A geared motor rocks a 3 mm cord up and down over this pulley, which turns the cord through a right angle at up to 160 rpm, 2.9 N m and 420 N of cord pull. Measured from the cord's plane, the inner faces of two ball bearings lie 6 mm toward the motor and 13 mm away from it, with inner rings 12.5 mm across; the 8 mm shaft has a flat 0.5 mm deep and 7 mm long, centred 8.5 mm away from the motor. The cord lies at 60 mm diameter on a moulded rubber lining, 6 mm wide and from 50 to 61 mm across, where a roller 5 mm wide presses on it and reaches to 31.5 mm from the axis; a fixed pin leaves 34 mm of radius free. Yearly need: 200.

Everything here runs about one axis, so the pulley is turned from 70 mm aluminium bar, with hub, bore and groove in one chucking. That keeps the cord's circle true to the shaft.

The groove for the lining is 6 mm wide and goes down to 50 mm diameter. Its two flanges rise to 66 mm, 3 mm beyond the cord's circle, so they keep the cord in and still clear the pin by 1 mm. The 5 mm roller dips between them.

Between the bearings are 19 mm. I make the pulley 18.6 mm long, for 0.2 mm of play at each end. Both ends are collars of 12 mm diameter, which touch only the inner rings; a wider hub would rub on the seals.

The hub of 22 mm lies away from the motor. It takes an M4 set screw onto the shaft's flat, 8.5 mm from the cord's plane. With the flat, torque does not rest on friction alone. The bore is 8.02 mm, so the shaft slides in.

The model, in CadQuery:

```python
"""Pulley."""

import cadquery as cq

LEAD_IN = 0.5
CORD_Y = 24
FORK_Y = (2, 39)
CHEEK = 9
SHAFT_D = 8
RIM_D = 66
RIM_W = 10
LINING_W = 6
LINING_BORE = 50
HUB_D = 22
COLLAR_D = 12
COLLAR_L = 0.8
END_PLAY = 0.2
HUB_SCREW_Z = -8.5


def half_section(*points):
    """The half section of a turned piece, from (radius, z) corners."""
    return cq.Workplane("XZ").polyline(points).close()


def pulley_blank():
    """z = 0 is the cord's plane; the hub points away from the motor, toward -z."""
    low, high = FORK_Y[0] + CHEEK + END_PLAY - CORD_Y, FORK_Y[1] - CHEEK - END_PLAY - CORD_Y
    way, collar, hub, rim, root = SHAFT_D / 2 + 0.01, COLLAR_D / 2, HUB_D / 2, RIM_D / 2, LINING_BORE / 2
    return half_section(
        (way, low), (collar, low), (collar, low + COLLAR_L), (hub, low + COLLAR_L),
        (hub, -RIM_W / 2), (rim, -RIM_W / 2), (rim, -LINING_W / 2), (root, -LINING_W / 2),
        (root, LINING_W / 2), (rim, LINING_W / 2), (rim, RIM_W / 2), (collar, RIM_W / 2),
        (collar, high), (way + LEAD_IN, high), (way, high - LEAD_IN),
    ).revolve(360, (0, 0, 0), (0, 1, 0))


def make_pulley():
    screw_hole = cq.Workplane("YZ", origin=(0, 0, HUB_SCREW_Z)).circle(2).extrude(-HUB_D)
    return pulley_blank().cut(screw_hole)


result = make_pulley()
```
